If a robot's swivel runs past its end, something cheap has to give. This part hangs from the turret and hits a block on the base from either side.

Depths count down from a flat on the turret's underside. On a radius of 143 the flat has a Ø26 bore, 10.5 deep, and an M12 thread 26 to each side. The room under it is 102 wide, 56 of it on the lower arm's side of the bore and 46 on the other, and reaches from radius 125 to 174. The reducer's case, radius 125, sits behind. The block's top edge is at 70, and the base's surface around it at 97. With the arm to the front, this part stands opposite the block, and the base under it is a cone that lies at 120 or deeper.

The drive can press with 16 kN, which must leave no mark. An overrun brings 1400 J, and the part may then be ruined, but turret and base may not see more than 60 kN. It must be changed from below with the robot standing. Shop-floor dust and spray; 400 a year.

It should be a fuse: stiff at 16 kN, soft before 60. A plain post in bending does that, in a steel that stretches far, so S355. The T shape is plasma-cut from 30 mm plate, and only the fits and the post's sides are milled, where the cut leaves 2 to spare.

The post is 22 wide and 95 long overall, so it overlaps the block by 25 and clears the base by 2. The weak section lies 34.5 above the block's edge, where the R 6.5 root begins. There 16 kN gives 16 000 × 34.5/2420 = 228 MPa. At 30 mm thick this steel yields at 345 MPa or more, so the post bends for good from 345 × 3630/34.5 = 36 kN. As it bends, it hardens toward its tensile strength of 470 to 630 MPa, and at 24 wide the force would climb to between 59 and 79 kN, up to 19 past the 60 kN limit. At 22 the strongest plate would still bring 66 kN, so the plate's certificate must show a tensile strength of no more than 540 MPa. The sides are milled, as a plasma cut may be 1 mm off. The post then gives at most 540 × 3630/34.5 = 57 kN. Taking up 1400 J needs a bend of roughly 48 to 60°, which is to be tested; past 65° the post would slip off the block. That rules out a post 20 wide: it would stay at 55 kN or less in any S355, but would have to bend by 58 to 72°.

The head is 78 wide and 29 high. Its Ø26 pilot, 10 high, takes the side force, so the screws needn't. Their heads are sunk from below, with 15 mm clamped. To change the dog, turn the arm to the front, where the cone leaves 25 under the post. A bent post lies across one of the screws, so saw it off just under the head first. Undo both screws, drop the dog off its pilot and draw it out forward.

The part in OpenSCAD (millimetres):

```openscad
/*
Stop dog.

The dog lies flat: y = 0 is the face that bears on the turret's flat, the post points to -y, and the plate's thickness runs from z = 0 to 30.
The drive's peak torque puts 16 kN on the post, and 228 MPa in its root. In an overrun it starts to bend there at 36 kN, hardens to between 49 and 57, and is then changed:
the bent post, which covers one screw, is sawn off, the two screws come out downward, and the head drops off its pilot beside the base's cone. At 57 kN the pilot bears 219 MPa, and the screw nearer the block, an M12x35 of class 12.9,
takes 67 kN, all of the 67 to which it is drawn up.
*/

$fn = 96;

eps = 1;

PLAY = 0.04;
LEAD_IN = 0.8;
CLEAR_M12 = 13.5;
STOP_DOG_T = 30;
STOP_POST_W = 22;  // its sides are milled, and its plate has at most 540 MPa, which keeps an overrun under 60 kN
STOP_DOG_Z = [144, 239];
STOP_HEAD = [78, 29];  // width and height of its head, which is bolted under the turret
STOP_ROOT_R = 6.5;  // radius of the post's root
STOP_SPIGOT = [26, 10];
STOP_DOG_BOLTS = [-26, 26];
STOP_BOLT_GRIP = 15;
STOP_BOLT_SINK = 20;

DOG_LENGTH = STOP_DOG_Z[1] - STOP_DOG_Z[0];


module stop_dog_outline() {
    offset(r = -STOP_ROOT_R) offset(delta = STOP_ROOT_R)
        union() {
            translate([-STOP_HEAD[0] / 2, -STOP_HEAD[1]])
                square(STOP_HEAD);
            translate([-STOP_POST_W / 2, -DOG_LENGTH])
                square([STOP_POST_W, DOG_LENGTH - eps]);
        }
}

// A pilot of diameter d, standing so high on the face z = 0.
module spigot(d, high) {
    r = d / 2;
    rotate_extrude()
        polygon([[0, -eps], [r, -eps], [r, high - LEAD_IN], [r - LEAD_IN, high], [0, high]]);
}

// A screw's hole through the head, with its counterbore from below.
module screw_hole() {
    translate([0, 0, -STOP_HEAD[1] - eps])
        cylinder(d = CLEAR_M12, h = STOP_HEAD[1] + 2 * eps);
    translate([0, 0, -STOP_HEAD[1] - eps])
        cylinder(d = STOP_BOLT_SINK, h = STOP_HEAD[1] + eps - STOP_BOLT_GRIP);
}

// Turns z to +y, in the middle of the plate's thickness.
module on_dog_face() {
    translate([0, 0, STOP_DOG_T / 2]) rotate([-90, 0, 0]) children();
}

module stop_dog() {
    difference() {
        union() {
            linear_extrude(STOP_DOG_T) stop_dog_outline();
            on_dog_face() spigot(STOP_SPIGOT[0] - PLAY, STOP_SPIGOT[1]);
        }
        on_dog_face()
            for (x = STOP_DOG_BOLTS)
                translate([x, 0, 0]) screw_hole();
    }
}

stop_dog();
```
